Design the plate that joins a gripper jaw's face to its two swinging arms. Datum: the link pivot, with y along the jaw face toward the tip and x outward, away from the object.

At the datum a pin with a 4 mm spigot is pressed in from behind. The crank pivot is at x 7.94, y −15.60 mm, where a bush with a 6.5 mm seat is pressed in. Link and crank run behind and in front, with 3.7 mm between their facing surfaces.

Two folded face halves bolt on, one each side, with M3 screws at x −3.2 and y 12.5 and 25.5 mm. Their gripping surface lies at x −10 mm, and nothing may stand beyond it. The halves start at y 6 and end at y 54 mm.

At worst 70 N pushes outward at the jaw's tip. 4,000 a year; dusty rooms; no press tooling.

Two pivots and two screws in one plane call for a flat plate. It is 2 mm thick, leaving 0.85 mm to each neighbour, and laser-cut from 6061-T6. The pin and bush seats are reamed after cutting.

The plate is a 10 mm band that follows the line between the pivots, then bends to run along the jaw. Its inner edge stops at x −9.5, half a millimetre behind the gripping surface, so flat work never touches it. A ball, or a rod lying along the jaw, can sink between the halves' bends (4 mm outside radius) and touch it if under about 42 mm across, so that edge is deburred. The plate ends at y 30, just past the second screw, because the folded halves carry the load from there to the tip.

The tip load bends the band at the pin hole: 70 N × 54 mm = 3.8 N·m. With 10 mm of width less a 4 mm hole, that gives about 121 MPa in the plane of the plate, against 275 MPa yield. The arms act behind and in front of the plate, so some of that margin goes to sideways bending. Around the larger bush seat 1.75 mm of metal remains.

CAD program (CadQuery, mm):

```python
"""Finger."""

import math
import cadquery as cq

T = 2  # every plate
CLEAR_D = 3.2
CRANK_X = 13.75
LINK_PIVOT = (4.2, 15.5)
ARM = 41  # cranks and links, between pivots
KNUCKLE = 17.5  # finger, between pivots; under the 18.2 from LINK_PIVOT to CRANK_AXIS, so the jaws toe in more as they open
SHUT_GAP = 0.1  # between the tips
SHUT_TOE_IN = 2  # each jaw: more than play and spring take away, so the tips meet first
BUSH_SEAT = 6.5
PIN_SEAT = 4
FINGER_W, FINGER_TOP = 10, 30
GRIP_X, SPINE_X = -10, 0.5  # gripping face, outer edge
JAW_SCREWS = [(-3.2, 12.5), (-3.2, 25.5)]
PAD_TOP = 54


def polar(radius, angle, centre=(0, 0)):
    return centre[0] + radius * math.cos(math.radians(angle)), centre[1] + radius * math.sin(math.radians(angle))


def heading(a, b):
    return math.degrees(math.atan2(b[1] - a[1], b[0] - a[0]))


def elbow(a, to_a, b, to_b):
    """The point to_a from a and to_b from b, left of the line from a to b."""
    span = math.dist(a, b)
    return polar(to_a, heading(a, b) + math.degrees(math.acos((to_a**2 + span**2 - to_b**2) / (2 * to_a * span))), a)


CRANK_AXIS = (CRANK_X, 0)
SHUT_PAD_TIP = polar(PAD_TOP, 90 + SHUT_TOE_IN, polar(GRIP_X, SHUT_TOE_IN))
SHUT_LINK_TIP = polar(ARM, math.degrees(math.acos((SHUT_GAP / 2 - SHUT_PAD_TIP[0] - LINK_PIVOT[0]) / ARM)), LINK_PIVOT)
SHUT_CRANK_TIP = elbow(SHUT_LINK_TIP, KNUCKLE, CRANK_AXIS, ARM)
KNUCKLE_ANGLE = heading(SHUT_LINK_TIP, SHUT_CRANK_TIP) - SHUT_TOE_IN
KNUCKLE_HOLE = polar(KNUCKLE, KNUCKLE_ANGLE)


def finger_blank():
    def knee(x, side):
        edge = polar(FINGER_W / 2, KNUCKLE_ANGLE + 90 * side)
        return x, edge[1] + (x - edge[0]) * math.tan(math.radians(KNUCKLE_ANGLE))

    outer, inner = (polar(FINGER_W / 2, KNUCKLE_ANGLE + 90 * side, KNUCKLE_HOLE) for side in (1, -1))
    blade = [knee(SPINE_X, 1), (SPINE_X, FINGER_TOP), (SPINE_X - FINGER_W, FINGER_TOP), knee(SPINE_X - FINGER_W, -1)]
    return (
        cq.Workplane("XY")
        .moveTo(*inner)
        .threePointArc(polar(FINGER_W / 2, KNUCKLE_ANGLE, KNUCKLE_HOLE), outer)
        .polyline(blade, includeCurrent=True)
        .close()
        .extrude(T)
        # the blade's corners, not the ends of the knuckle's arc
        .edges("|Z")
        .filter(lambda e: e.Center().x < SPINE_X + 0.1)
        .fillet(2)
    )


finger = (
    finger_blank()
    .faces(">Z")
    .workplane(origin=(0, 0, T))
    .pushPoints(JAW_SCREWS)
    .hole(CLEAR_D)
    .faces(">Z")
    .workplane(origin=(0, 0, T))
    .hole(PIN_SEAT)
    .faces(">Z")
    .workplane(origin=(0, 0, T))
    .pushPoints([KNUCKLE_HOLE])
    .hole(BUSH_SEAT)
)

result = finger
```
